- Closes a robot's roof round its lidar and hides the lidar's lead; 100 a year, in rain and sun.
- Datum: lidar axis, z 0 on the roof's flat top, x forward.
- Lidar: 103 mm in diameter, foot at z -8. Its optical window begins at z 11 and must stay free all round.
- Roof: flat back to x -65, then falling 8 in 100. Its opening has a radius of 54, with a slot 16 wide back to x -94.
- Lead: leaves the lidar's rear at z -1.5 through a 10 mm gland and drops through the slot at x -86.
- A 102 x 3 O-ring seals against the lidar. The lidar has its own mount and must not bear on the roof.
- No load but hands and hail.

The foot has to follow a roof that is flat and then falls away, and a tunnel runs under the tail. Printed PA12 gives both in one piece without a tool, which suits 100 a year. It is bonded to the roof with 0.2 mm of adhesive.

The ring rises to z 10, 1 mm under the optical window. Its bore is 104 mm, so the lidar never touches it. The groove is 107.8 mm across: (107.8 - 103) / 2 = 2.4 mm for a 3 mm cord, a squeeze of 20%. The soft ring lets roof and lidar move apart slightly.

The plan is a drop. Its tail runs back to x -125, well past the end of the slot at -94. A tunnel 16 mm wide takes the gland and lead, with 6 mm of material over it, but only 1 mm where the O-ring's groove crosses it. The tail ends in a land 1.2 mm high, since a feather edge would chip.

The part in CadQuery (millimetres):

```python
"""Lidar collar. A drop-shaped ring that closes the roof round the lidar.

Drawn in the robot's coordinates: the brief's datum lies at x 78, y 0, z 487."""

import cadquery as cq

BOND = 0.2
SPINE_Z, SPINE_RISE, PLINTH_Z = 486, 0.08, 487
LIDAR_X = 78
LIDAR_D = 103
LIDAR_LEAD = (-8, 6.5)  # x at which its lead drops through the roof, height of its gland over the lidar's foot
COLLAR_TAIL_X = -47  # the collar's tail ends in a land 1.2 high


def drop(r, tail):
    """A circle round the lidar that runs out into a blunt tail."""
    points = [(LIDAR_X - r * 0.26, r * 0.95), (tail, r * 0.5), (tail, -r * 0.5), (LIDAR_X - r * 0.26, -r * 0.95)]
    return cq.Sketch().push([(LIDAR_X, 0)]).circle(r).reset().polygon([*points, points[0]]).clean()


def block(x, y, z):
    """A box between pairs of coordinates."""
    return cq.Workplane("XY", origin=(min(x), min(y), min(z))).box(
        abs(x[1] - x[0]), abs(y[1] - y[0]), abs(z[1] - z[0]), centered=False
    )


def bore(top, d, depth):
    """A round cutter on the lidar's axis that goes down from its top."""
    return cq.Workplane("XY", origin=(LIDAR_X, 0, top)).circle(d / 2).extrude(-depth)


LIDAR_RING_Z = PLINTH_Z + 7

# the roof under the collar: a rising spine that meets the flat plinth
roof = (
    cq.Workplane("XZ", origin=(0, 0, BOND))
    .polyline([
        (-100, 400),
        (-100, SPINE_Z - 100 * SPINE_RISE),
        ((PLINTH_Z - SPINE_Z) / SPINE_RISE, PLINTH_Z),
        (160, PLINTH_Z),
        (160, 400),
    ])
    .close()
    .extrude(200, both=True)
)

collar = (
    cq.Workplane("XY", origin=(0, 0, PLINTH_Z - 6))
    .placeSketch(drop(70, -52), drop(61, -22).moved(cq.Location((0, 0, 16))))
    .loft(ruled=True)
    .cut(roof)
    .cut(block((-100, COLLAR_TAIL_X), (-100, 100), (400, 520)))
    .cut(bore(PLINTH_Z + 11, LIDAR_D + 1, 22))
    .cut(block((LIDAR_LEAD[0] - 8, LIDAR_X), (-8, 8), (470, LIDAR_RING_Z - 3)))  # tunnel for the lidar's lead
    .cut(bore(LIDAR_RING_Z + 2, LIDAR_D + 4.8, 4))  # O-ring groove
)

result = collar
```
